Design the filling of a drone's left elevon, which swings 25° up and down. It keeps two 0.5 mm plastic skins apart and holds the hinge blocks and the horn.

Datum: the horn's place on the hinge axis; distances run along the axis, outboard positive.
- Opening in the wing: from -126 to +375 mm, its ends parallel to the flight direction, 21.4° from square to the axis. Its front edge lies 1.2 mm ahead of the axis.
- Hinge axis: 1.6 mm below the upper skin's inner face.
- Skins' inner faces at the axis: 15.0 mm apart inboard, 11.2 mm outboard. The trailing edge lies 107 and 80 mm behind it, measured in flight direction.
- Three hinge blocks at -80.5, +91.3 and +327.5 mm: 32 mm wide, reaching 21 mm behind the axis and 8.5 mm below the upper skin at the axis, put in from above.
- Horn: a 3 mm plate standing 12 to 38 mm behind the axis, coming up through the lower skin and reaching the upper one.
- Torque from the servo about the hinge axis: up to 1.35 N m, through a rod that pulls on the horn 22 mm below the axis.

300 a year; weight at the tail must be small.

The skins take the twist; the core has to keep them apart, carry the horn and stay light. At 1.35 N m the rod pulls with 61 N, about 15 mm below the middle of the horn's glued faces. That is 0.9 N m on two faces of about 26 x 10 mm, and about 0.4 MPa of shear in the foam at their corners. Light insulation foam can tear at less, so the core is rigid PVC foam of 80 kg/m³, which holds about 1 MPa, routed from a block. It weighs about 17 g. The underside lies flat on the table, and the flat upper face and pockets are cut from above. The front is undercut, so it takes an angled cutter.

The ends stop 4 mm short of the opening and run parallel to it. The front starts 2.2 mm behind the hinge axis at the top and leans back by 30° toward the underside, so at 25° down it still clears the wing. At the rear the foam ends 13 mm short of the trailing edge inboard and 10 mm outboard, where it is about 1 mm thick. Beyond that it would crumble, and the skins can meet.

Three pockets, 0.15 mm larger than the hinge blocks for glue, open upward and forward. At the thin outboard end about 2.5 mm of foam is left under the block. The horn goes through a slot 3.3 mm wide and 30 mm long, cut right through, so that it can be bonded to the upper skin as well as to the foam.

The model, in FreeCAD:

```python
"""Left elevon core.

x runs outboard along the hinge axis from the horn, y aft, z up; z = 0 is the core's underside, about 12.4 mm below the hinge axis at the horn.
"""

import math
import FreeCAD as App
import Part
from FreeCAD import Vector

GLUE = 0.15  # glue line round a hinge block in its pocket
PARTING = 0.08  # each skin stops this short of its parting plane, for the glue
PLAY = 0.2  # under a hinge block, for the glue
SKIN = 0.5
TAIL_EDGE = 0.25  # the skins are trimmed flat at the parting plane, to this thickness at the trailing edge
SWEEP = 29.4
ROOT_CHORD, TIP_CHORD = 634, 312
TIP_X = 1405
UPPER = ((0, 0), (1, 1.45), (4, 2.95), (10, 4.4), (20, 5.45), (30, 5.7), (40, 5.3), (50, 4.4), (60, 3.3), (70, 2.34), (80, 1.56))  # per cent of chord
LOWER = ((0, 0), (1, 1.1), (4, 2.05), (10, 2.85), (20, 3.35), (30, 3.5), (40, 3.45), (50, 3.2), (60, 2.64), (70, 1.98))
FLARE_X, FLARE_RUN, FLARE = 130, 66, 12  # the leading edge runs forward at the wing's root, far inboard of the elevon
HINGE_LINE = 0.75  # chord fraction
CUTOUT = (903, 1369)
ELEVON_GAP = 4
ELEVON_BEVEL = 30
ELEVON = (CUTOUT[0] + ELEVON_GAP, CUTOUT[1] - ELEVON_GAP)
HINGE_XS = (945, 1105, 1325)
KNUCKLE_D = 3
HINGE_BLOCK = (32, 21, 8.5)
HINGE_BLOCK_R = 3
BOND = 0.1  # under the elevon's skins and the hinge leaves
CORE_TAIL, CORE_NOSE = 0.97, 2.2  # where the foam ends, and how far behind the hinge it begins
HORN_X = 1020
HORN_T = 3
HORN_ROOT = (12, 38)


def smooth(rows, x):
    """The values of a table at x, on a fair curve through its rows."""
    k = max(0, min(len(rows) - 2, sum(r[0] <= x for r in rows) - 1))
    step = rows[k + 1][0] - rows[k][0]
    t = (x - rows[k][0]) / step

    def slope(j, i):
        a, b, c = rows[max(j - 1, 0)], rows[j], rows[min(j + 1, len(rows) - 1)]
        if a is b or b is c:
            return (c[i] - a[i]) / (c[0] - a[0])
        return ((b[i] - a[i]) / (b[0] - a[0]) * (c[0] - b[0]) + (c[i] - b[i]) / (c[0] - b[0]) * (b[0] - a[0])) / (c[0] - a[0])

    return [(1 + 2 * t) * (1 - t) ** 2 * rows[k][i] + t * t * (3 - 2 * t) * rows[k + 1][i] + step * t * (1 - t) * ((1 - t) * slope(k, i) - t * slope(k + 1, i)) for i in range(1, len(rows[0]))]


def sin(degrees):
    return math.sin(math.radians(degrees))


def cos(degrees):
    return math.cos(math.radians(degrees))


def tan(degrees):
    return math.tan(math.radians(degrees))


def chord(x):
    return ROOT_CHORD + (TIP_CHORD - ROOT_CHORD) * x / TIP_X


def chord_y(x, u):
    return x * tan(SWEEP) + u * chord(x)


def ordinate(u, up):
    """Height of the section over its chord; it runs straight from the last but one row to the trailing edge."""
    rows = UPPER if up > 0 else LOWER
    start, high = rows[-2]
    if u * 100 >= start:
        return high * (1 - u) / (100 - start)
    return smooth([(math.sqrt(at / 100), z) for at, z in rows], math.sqrt(u))[0] / 100


def surface(x, u, up):
    flare = FLARE * (max(0, FLARE_X - x) / FLARE_RUN) ** 2 * (1 - u) ** 8
    return Vector(x, chord_y(x, u) - flare, up * (PARTING + TAIL_EDGE * (1 - max(0, 1 - u / 0.3) ** 2) + chord(x) * ordinate(u, up)))


def below(shape, x, u, up, depth):
    """The point of the section at x that lies `depth` under a surface."""
    here = shape(x, u, up)
    out = (shape(x + 0.01, u, up) - here).cross(shape(x, u + 1e-9 + u * 1e-5, up) - here).normalize() * up
    if u == 0:
        out = Vector(out.x, out.y, 0).normalize()
    return here - Vector(0, out.y, out.z) * (depth / (out.y**2 + out.z**2))


def skin(x, u, up, depth=0):
    return below(surface, x, u, up, depth)


def spar_sweep(u):
    return math.degrees(math.atan(chord_y(1, u) - chord_y(0, u)))


def hinge_point(x):
    return skin(x, HINGE_LINE, 1, SKIN + BOND + KNUCKLE_D / 2)


def tail_plane(up, depth=0):
    """The flat rear part of a skin: origin at the horn, x along the hinge, y aft, z up."""
    a, b, c = skin(ELEVON[0], 0.8, up, depth), skin(ELEVON[1], 0.8, up, depth), skin(ELEVON[0], 0.95, up, depth)
    normal = (b - a).cross(c - a).normalize()
    origin, along = hinge_point(HORN_X), hinge_point(ELEVON[1]) - hinge_point(ELEVON[0])
    along = along - normal * along.dot(normal)
    return App.Placement(origin - normal * (origin - a).dot(normal), App.Rotation(along, normal.cross(along), normal, "ZXY"))


def height_at(plane, x, y):
    """Height of a plane over (x, y)."""
    normal = plane.Rotation.multVec(Vector(0, 0, 1))
    return plane.Base.z - (normal.x * (x - plane.Base.x) + normal.y * (y - plane.Base.y)) / normal.z


def on_plane(plane, x, y):
    """The plane's own coordinates of its point over (x, y) of the wing."""
    point = plane.inverse().multVec(Vector(x, y, height_at(plane, x, y)))
    return point.x, point.y


def behind_hinge(x, distance):
    return hinge_point(x).y + distance / cos(spar_sweep(HINGE_LINE))


CORE = tail_plane(-1, SKIN + BOND)
CORE_TOP = tail_plane(1, SKIN + BOND)


def core_height(x, y):
    return height_at(CORE.inverse() * CORE_TOP, x, y)


def core_corners():
    """The core's underside: foot of the bevel inboard and outboard, then the tail outboard and inboard."""
    feet = []
    for x in ELEVON:
        high = core_height(*on_plane(CORE, x, behind_hinge(x, CORE_NOSE)))
        feet.append(on_plane(CORE, x, behind_hinge(x, CORE_NOSE + high * tan(ELEVON_BEVEL))))
    return feet + [on_plane(CORE, x, chord_y(x, CORE_TAIL)) for x in ELEVON[::-1]]


def core_outline():
    return [on_plane(CORE, x, behind_hinge(x, -4)) for x in ELEVON] + core_corners()[2:]


def block_pockets():
    """Middle and floor of the pocket for each hinge block."""
    return [(at.x, round(at.z + KNUCKLE_D / 2 - HINGE_BLOCK[2] - PLAY, 1)) for at in (CORE.inverse().multVec(hinge_point(x)) for x in HINGE_XS)]


BLOCK_POCKET = (HINGE_BLOCK[0] + 2 * GLUE, HINGE_BLOCK[1] + GLUE)
HORN_SLOT = (HORN_ROOT[0] - 2, HORN_ROOT[1] + 2)


def above(plane):
    """A block on the upper side of a plane, larger than the core."""
    return Part.makeBox(1200, 1200, 200, Vector(-600, -600, 0)).transformed(plane.toMatrix())


def horn_slot():
    r = (HORN_T + 0.3) / 2
    front, rear = HORN_SLOT[0] + r, HORN_SLOT[1] - r
    wire = Part.Wire([
        Part.LineSegment(Vector(r, front, 0), Vector(r, rear, 0)).toShape(),
        Part.Arc(Vector(r, rear, 0), Vector(0, HORN_SLOT[1], 0), Vector(-r, rear, 0)).toShape(),
        Part.LineSegment(Vector(-r, rear, 0), Vector(-r, front, 0)).toShape(),
        Part.Arc(Vector(-r, front, 0), Vector(0, HORN_SLOT[0], 0), Vector(r, front, 0)).toShape(),
    ])
    return Part.Face(wire).extrude(Vector(0, 0, 20))


def make_left_elevon_core():
    a, b = (Vector(x, y, 0) for x, y in core_corners()[:2])
    back = Vector(0, 0, 1).cross(b - a).normalize()
    outline = [Vector(x, y, 0) for x, y in core_outline()]
    core = Part.Face(Part.makePolygon(outline + outline[:1])).extrude(Vector(0, 0, 20))
    core = core.cut(above(CORE.inverse() * CORE_TOP))
    bevel = back * cos(ELEVON_BEVEL) + Vector(0, 0, sin(ELEVON_BEVEL))
    core = core.common(above(App.Placement(a, App.Rotation(Vector(0, 0, 1), bevel))))
    core = core.cut(horn_slot())
    for x, floor in block_pockets():
        pocket = Part.makeBox(BLOCK_POCKET[0], BLOCK_POCKET[1] + 10, 20, Vector(x - BLOCK_POCKET[0] / 2, -10, floor))
        upright = [e for e in pocket.Edges if e.BoundBox.ZLength > 19]
        core = core.cut(pocket.makeFillet(HINGE_BLOCK_R, upright))
    return core.removeSplitter()


result = make_left_elevon_core()
Part.show(result)
```
